Before a breaker goes into service on its pole, a fitter connects the earth lead to an M12 bolt on the box. This tag marks that bolt.

- The bolt's head is 18 mm across flats, 20.8 mm over its corners.
- Under the head lie two washers, 24 mm across, and the lead's lug is clamped between them. The inner washer rests on a bare steel boss.
- The tag is held by the same bolt. It must show beyond the washers, and must not lie in the path from lug to boss.
- It hangs outdoors in sun, rain and frost.
- 600 a year.

The tag goes directly under the bolt's head, outside both washers. Current passes from the lug through the inner washer to the boss, so a painted tag does no harm there.

It is laser cut from 1 mm 5052 aluminium, tumbled and painted red. The metal doesn't rust where the bolt's head breaks the paint.

A blank tag would miss its purpose, as red alone doesn't tell a fitter that this is the earth bolt. So it carries the protective earth symbol, the earth sign in a ring, 10 mm across. This is screen printed over the red in white two-pack outdoor ink, on the outer face, in the middle of the round end. It keeps 2 mm of red all round, and starts 5 mm beyond the washer's rim. The sign's stem points to the bolt, so that it stands upright when the tag hangs down.

Round the 13 mm hole the tag is 22 mm across. That covers the head's corners, at 20.8 mm, and stays within the 24 mm washer, so the clamped ring is supported all over. From there it tapers to a round end 14 mm across, centred 22 mm from the bolt. The tip lies 29 mm out, which leaves 17 mm in view beyond the washer's rim.

The model, in FreeCAD:

```python
"""Earth tag."""

import FreeCAD as App
import Part
from FreeCAD import Vector
from math import acos, atan2, cos, degrees, radians, sin


def polar(centre, radius, angle):
    return centre + Vector(radius * cos(radians(angle)), radius * sin(radians(angle)), 0)


def heading(start, end):
    return degrees(atan2(end.y - start.y, end.x - start.x))


ZERO = Vector(0, 0, 0)
CLEAR = {3: 3.4, 4: 4.5, 5: 5.5, 6: 6.6, 8: 9, 10: 11, 12: 13}
PLATE_T = 1


def lever(a, ra, b, rb):
    """A lever's outline: the arm runs from one round end to another."""
    way, spread = heading(a, b), degrees(acos((ra - rb) / a.distanceToPoint(b)))
    a_low, a_high = polar(a, ra, way - spread), polar(a, ra, way + spread)
    b_low, b_high = polar(b, rb, way - spread), polar(b, rb, way + spread)
    edges = [
        Part.LineSegment(a_low, b_low).toShape(),
        Part.Arc(b_low, polar(b, rb, way), b_high).toShape(),
        Part.LineSegment(b_high, a_high).toShape(),
        Part.Arc(a_high, polar(a, ra, way + 180), a_low).toShape(),
    ]
    return Part.Face(Part.Wire(edges))


# The earth symbol is printed on the face at z = PLATE_T, 10 across about (22, 0), its stem toward the hole
tag = lever(ZERO, 11, Vector(22, 0, 0), 7).extrude(Vector(0, 0, PLATE_T))
tag = tag.cut(Part.makeCylinder(CLEAR[12] / 2, PLATE_T, ZERO))

result = tag
Part.show(result)
```
